- Joins one condenser tube to the next in a water chiller, so that the refrigerant runs through all of them in turn.
- The two tube mouths lie in one plane, 30 mm between centres, and face the same way. They are copper, 8.19 mm in bore, and stand 5.8 mm proud of a steel end plate.
- The joints must stay tight for the machine's life.
- Inside: R134a with ester oil, entering at about 75 °C. The high side is designed for 25 bar.
- A cabinet panel stands 45 mm in front of the mouths.
- Seven in each chiller, 400 chillers a year: 2800.

Copper tube is the plain choice: it brazes to the copper condenser tubes and bends cold. I take soft 5/16 inch tube, 7.94 outside with a 0.75 wall. In the 8.19 mouth it leaves about 0.12 mm all round, a gap that brazing metal fills by itself.

The centres are 30 apart, so the bend's radius is 15, or 1.9 diameters. That is above the 1.5 diameters I allow for bending copper. Stretching thins the outer wall to about 0.75 × 15 / 19 = 0.59 mm. At 25 bar the stress there is 2.5 × 6.44 / (2 × 0.59) = 14 MPa, low for soft copper.

Each leg is 16 long before the bend. Of this, 7 goes into the mouth as the brazed joint, and 9 stays outside, which keeps the curve clear of the joint and gives the flame room. The bend then reaches 9 + 15 + 4 = 28 mm beyond the mouths, 17 short of the panel.

The model, in OpenSCAD:

```openscad
// Return bend.

$fn = 96;

TUBE_PITCH = 30;
TUBE_516 = [7.94, 0.75];  // outside diameter, wall
RETURN_LEG = 16;
eps = 0.01;

// Solid U of round section; the legs start at z = -extra
module u_rod(leg, d, extra = 0) {
    for (x = [0, TUBE_PITCH])
        translate([x, 0, -extra])
            cylinder(d = d, h = leg + extra + eps);

    translate([TUBE_PITCH / 2, 0, leg])
        rotate([90, 0, 0])
            rotate_extrude(angle = 180)
                translate([TUBE_PITCH / 2, 0])
                    circle(d = d);
}

module u_tube(leg, d, wall) {
    difference() {
        u_rod(leg, d);
        u_rod(leg, d - 2 * wall, extra = 1);
    }
}

u_tube(RETURN_LEG, TUBE_516[0], TUBE_516[1]);
```
